- One half of a hollow float that lifts the high end of a pool cleaner. The whole float should lift at least 40 g net.
- Datum: floor z = 0, foot's centre x = 0, the head's middle plane y = 0. This half lies on the +y side.
- It is held by a plate 2.6 mm thick, centred on y = 0, with an oval opening from x 8.9 to 81.2 and z 156.2 to 183.0. A band round the opening leaves an oval room from x 6 to 83 and z 153.5 to 185.5.
- The other half meets it at y = 0 inside the opening. Its edge has a step 1.2 mm deep on the inner side, which starts 1.15 mm inside the edge of the plate's opening.
- 3 m of water: 0.03 N/mm² from outside. The joint must stay tight for life.
- Sun, chlorine, knocks on tiles.
- 30,000 a year.

Two halves displace some 80 ml and weigh 33 g, so they lift 47 g. Each is an egg-shaped dome in ASA, 34 mm deep, with a wall of about 3.5 mm on its broad faces and 1.8 mm at its crown. On a broad face curved at roughly 90 mm radius, 0.03 N/mm² gives 0.03 x 90 / (2 x 3.5) = 0.4 N/mm², which is little. The joint is the risk.

The dome ends in a shoulder 1.4 mm from the middle plane, so the plate is caught with 0.1 mm of play. A spigot inset by 1.4 mm passes through the opening, 0.15 mm clear.

At its end a tongue 1 mm long enters the other half's step and lines the two up. Beside it stands a ridge 0.6 mm wide and 0.4 mm high, which melts first in an ultrasonic weld and closes the seam all round. The form draws straight out of a two-plate mould.

The model, in FreeCAD:

```python
"""Float far."""

import math

import FreeCAD as App
import Part
from FreeCAD import Vector

WEB_T = 2.6
WELD_RIDGE_W, WELD_RIDGE_H = 0.6, 0.4  # the energy director of an ultrasonic weld, drawn as moulded
EGG = [(7.7, 167.5), (12.7, 161), (24.5, 156.9), (40, 154.9), (57, 156), (73, 160.5), (80.5, 164.5), (82.4, 171), (78.5, 178.8), (67.5, 182.6),
       (50, 184.2), (31.3, 182.1), (16, 176.5)]
EGG_PEAK, EGG_HALF_W, EGG_FULLNESS = (46, 162.5), 34, 2.1
EGG_SHOULDER, EGG_SPIGOT_WALL, EGG_WALL, EGG_TONGUE = 1.4, 2.1, 1.8, 1
EGG_RIM = WEB_T / 2 + 0.1


def weld_ridge(section, inset, y, way):
    """An energy director that stands on the face at y and points along way. section(y, inset) gives the seam's outline."""
    rows = [(y - way * 0.1, WELD_RIDGE_W / 2), (y + way * WELD_RIDGE_H, 0.04)]
    outer, inner = (Part.makeLoft([section(at, inset + side * half) for at, half in rows], True, True) for side in (-1, 1))
    return outer.cut(inner)


def egg_section(y, inset=0.0, size=1.0):
    """The float's outline at y, moved in by inset and shrunk toward its peak."""
    peak, points = Vector(EGG_PEAK[0], y, EGG_PEAK[1]), [Vector(x, y, z) for x, z in EGG]
    knots = [0.0]
    for a, b in zip(points, points[1:] + points[:1]):
        knots.append(knots[-1] + (b - a).Length)
    curve = Part.BSplineCurve()
    curve.interpolate(Points=points, PeriodicFlag=True, Parameters=knots)
    rim = curve.toShape()
    moved = [p + Vector(0, -inset, 0).cross(rim.tangentAt(u)) for p, u in zip(points, knots)]
    outline = Part.BSplineCurve()
    outline.interpolate(Points=[peak + (p - peak) * size for p in moved], PeriodicFlag=True, Parameters=knots)
    return Part.Wire([outline.toShape()])


def egg_dome(y0, y1, inset):
    """Half of the float's form, from its rim at y0 to its peak at y1."""
    sections = []
    for angle in range(0, 85, 12):
        rise, size = (f(math.radians(angle)) ** (2 / EGG_FULLNESS) for f in (math.sin, math.cos))
        sections.append(egg_section(y0 + (y1 - y0) * rise, inset, size * (1 - 0.03 * rise)))
    peak = Part.Vertex(EGG_PEAK[0], y1, EGG_PEAK[1])
    return Part.makeLoft(sections + [peak], True, False, False, 8)


def float_half(tongue):
    """Half of the float. Its spigot passes through the plate that holds the float and is welded to its twin, with a tongue or in a rebate."""
    step = EGG_SHOULDER + EGG_SPIGOT_WALL / 2
    shell = egg_dome(EGG_RIM, EGG_HALF_W, 0)
    shell = shell.fuse(Part.Face(egg_section(0, EGG_SHOULDER)).extrude(Vector(0, EGG_RIM, 0)))
    if tongue:
        shell = shell.fuse(Part.Face(egg_section(0, step + 0.05)).extrude(Vector(0, -EGG_TONGUE, 0)))
    else:
        shell = shell.cut(Part.Face(egg_section(0, step - 0.05)).extrude(Vector(0, EGG_TONGUE + 0.2, 0)))
    shell = shell.cut(egg_dome(-EGG_TONGUE - 0.5, EGG_HALF_W - EGG_WALL, EGG_SHOULDER + EGG_SPIGOT_WALL))
    if tongue:
        shell = shell.fuse(weld_ridge(egg_section, (EGG_SHOULDER + step) / 2, 0, -1))
    return shell.removeSplitter()


result = float_half(tongue=True)
Part.show(result)
```
